Please design a bearing for the middle joint of a prosthetic finger. An axle of hard-chromed steel, about 4.95 mm over the chrome, runs through four aluminium walls: two inner ones 1.8 mm thick and two outer ones 1.7 mm thick. One bearing sits in each wall, the same type throughout; 6,000 a year.

The rated grip puts 3.9 kN on each, with the joint locked. Otherwise it swings 92.5° and back, 250,000 times, nearly unloaded. The walls are 7075-T6 (yield 500 MPa). Around the axle the inner ones are only 4.9 mm in radius, stepped down to 4.2 mm over their outermost 0.5 mm, and at least 0.8 mm of aluminium must remain. Their seats will be bored to your size. In every wall the seat's outer edge gets a 0.15 mm chamfer.

A brass cap turns with the axle just outside each outer wall and must not rub on the aluminium. The inner faces of neighbouring walls are 0.1 mm apart. The joint is open to sweat and washing.

The axle bearing straight on the outer wall would press with 3,900 / (4.95 × 1.55) = 508 MPa inside the chamfer, past yield, and would wear the aluminium. A plain ring spreads the load. The seat's chamfer and the ring's own leave 1.4 mm of the outer wall bearing, so at 6.5 mm outside the pressure falls to 3,900 / (6.5 × 1.4) = 429 MPa. Round the ring 1.65 mm of aluminium remains, or 0.95 mm at the step and just the required 0.8 mm at the mouth of the chamfer.

With a wall of only 0.75 mm the ring itself must be hard, so it is 420 stainless, turned from bar, hardened and then ground in the bore, outside and on one face. The bore is 5 mm, for about 0.05 mm of play.

The outside is 6.52 mm, 0.02 mm over its seat, which holds it by the press fit. Both outer edges have a 0.15 mm chamfer to start it straight, so it goes in either way round.

Its length is 1.8 mm. That is flush in the inner walls and stands 0.1 mm proud of the outer ones, where the cap meets hard steel before it can reach aluminium.

CAD program (OpenSCAD, mm):

```openscad
// Hinge bush.

$fn = 96;

SEAT_LEAD_IN = 0.15;
TIGHT = 0.02;  // a pressed bush is so much over its hole in aluminium
KNUCKLE_HALF = 6.2;
SPRING_HALF = 4.4;
MIDDLE_BORE = 5;
BUSH_SEAT = 6.5;  // a hardened bush in each of the middle joint's four walls, pressed in wet with sealant
BUSH_L = KNUCKLE_HALF - SPRING_HALF;

// Radius and height of a bush's wall, with a lead-in on both outer edges.
module bush_profile(bore, d, length) {
    r = d / 2;
    half = length / 2;
    polygon([
        [bore / 2, half],
        [r - SEAT_LEAD_IN, half],
        [r, half - SEAT_LEAD_IN],
        [r, SEAT_LEAD_IN - half],
        [r - SEAT_LEAD_IN, -half],
        [bore / 2, -half]
    ]);
}

module bush(bore, d, length) {
    rotate_extrude()
        bush_profile(bore, d, length);
}

bush(MIDDLE_BORE, BUSH_SEAT + TIGHT, BUSH_L);
```
